A walking toy needs a part that makes its two legs swing in opposition: as one goes back, the other must go forward by the same amount.

The part turns on an upright 5 mm post in the middle of the trunk; take that axis as datum. From each side a round peg, 4.9 mm across at its end, points inward and ends 33 mm from the axis. The pegs belong to the thighs. They sit 18 mm above the hips and swing 15 degrees each way, so they travel 4.7 mm fore and aft and dip by 0.6 mm. The trunk's inner walls are 42.7 mm from the axis.

When one wheel stalls, it pushes its foot with 7.3 N, 76 mm below the hip. At the peg that becomes 31 N. The joint should run quietly, with little play and only a touch of grease. We need 150,000 a year.

A flat bar with a fork at each end does this, and a flat bar is the cheapest thing to mould. Acetal slides well on the pegs and on the post.

The forks grip the pegs 36 mm from the axis. There a travel of 4.7 mm turns the bar by only 7.4 degrees. The tips of each fork are round, 4.4 mm across and 5.2 mm apart, so the peg keeps nearly the same play as the bar turns. Each fork is open to 30 mm from the axis, which leaves the peg's end 3 mm free. The bar ends at 38.2 mm, clear of the walls.

The arm is 7 mm wide and 4 mm thick. Where it leaves the 12 mm hub, 31 N x 31 mm gives about 30 MPa, roughly half of what acetal bears. The thickness of 4 mm also keeps the fork on the peg as it dips. The bore is 5.2 mm, with a lead-in at both ends, so the bar fits either way up.

CAD program (CadQuery, mm):

```python
"""Rocker. Its forks take a peg of each thigh, so that one leg goes back as far as the other goes forward."""

import cadquery as cq

PLAY = 0.2
LEAD_IN = 0.3
ROCKER_ARM = 36
PEG_D = 5
ROCKER_THICK = 4


def seat(x, y, d, z0, z1):
    """A through hole with a lead-in at both ends."""
    r = d / 2
    return (
        cq.Workplane("XZ")
        .polyline([(0, z0), (r + LEAD_IN, z0), (r, z0 + LEAD_IN), (r, z1 - LEAD_IN), (r + LEAD_IN, z1), (0, z1)])
        .close()
        .revolve(360, (0, 0), (0, 1))
        .translate((x, y, 0))
    )


outline = (
    cq.Sketch()
    .circle(6)
    .rect(7, 2 * ROCKER_ARM - 14)
    .push([(0, ROCKER_ARM - 8), (0, 8 - ROCKER_ARM)])
    .rect(PEG_D + 8, 4)
    .reset()
    .rarray(PEG_D + 5, 2 * ROCKER_ARM - 7, 2, 2)
    .rect(3, 7)
    .reset()
    .rarray(PEG_D + PLAY + 4.4, 2 * ROCKER_ARM, 2, 2)
    .circle(2.2)
    .reset()
    .clean()
)

result = (
    cq.Workplane("XY")
    .placeSketch(outline)
    .extrude(ROCKER_THICK)
    .cut(seat(0, 0, 5 + PLAY, 0, ROCKER_THICK))
)
```
